A plate with a ball bearing stands off the side of a ball shooter and carries the outer end of a sensor shaft. Three of these parts hold it there.

Interfaces:
- the plate's inner face is parallel to the shooter's side and 31.65 mm from it;
- an M5 screw passes through each part into a tapped hole in the side, and is tightened to about 3 kN;
- one of the screws stands 50 mm from the shaft's axis, and a pulley of 89.8 mm turns about that axis.

The bearing must stay in line under vibration. Six are needed a year.

All three must be equally long, or the plate tilts and the bearing with it. Turning from 6061 bar gives square ends and a repeatable 31.65 mm.

The pulley limits the thickness: 50 − 44.9 leaves a radius of 5.1 mm. I choose 9.5 mm across, 0.35 mm clear of the pulley when centred on its screw, and a plain 5.3 mm bore for the screw. The bore's play lets the part sit 0.15 mm nearer, which would leave only 0.2 mm. So the one at 50 mm is held away from the pulley while its screw is tightened, which gives 0.5 mm.

The ends have 0.3 mm chamfers, which leave a ring of 40 mm². Under 3 kN that is 75 MPa, well within 6061-T6. A plastic tube would creep at this pressure, and the screws would loosen.

The part in OpenSCAD (millimetres):

```openscad
// Bracket spacer.

$fn = 96;

PLATE = 6.35;
BEARING_W = 7.95;
GROOVE_W = 1.25;
PLAY = 0.1;                                 // end play of a stack on its shaft
SHIM = 1.5;                                 // DIN 988 shims, picked from 1 to 2 in all, leave that play whatever stock and paint add up to
HUB_W = 12.7;
SPACER_D = 9.5;
SPACER_BORE = 5.3;
CHEEK_Y = 92;
CHEEK_OUT = CHEEK_Y + PLATE;
BELT_Y = CHEEK_Y + BEARING_W + PLAY + SHIM;         // where the pulleys start
TRIANGLE_Y = BELT_Y + 2 * HUB_W + 2 * PLAY + GROOVE_W + BEARING_W - PLATE;

// Revolves a list of [radius, z] about z.
module turned(profile) {
    rotate_extrude()
        polygon(profile);
}

length = TRIANGLE_Y - CHEEK_OUT;
d = SPACER_D;
hole = SPACER_BORE;

turned([
    [hole / 2, 0],
    [d / 2 - 0.3, 0],
    [d / 2, 0.3],
    [d / 2, length - 0.3],
    [d / 2 - 0.3, length],
    [hole / 2, length]
]);
```
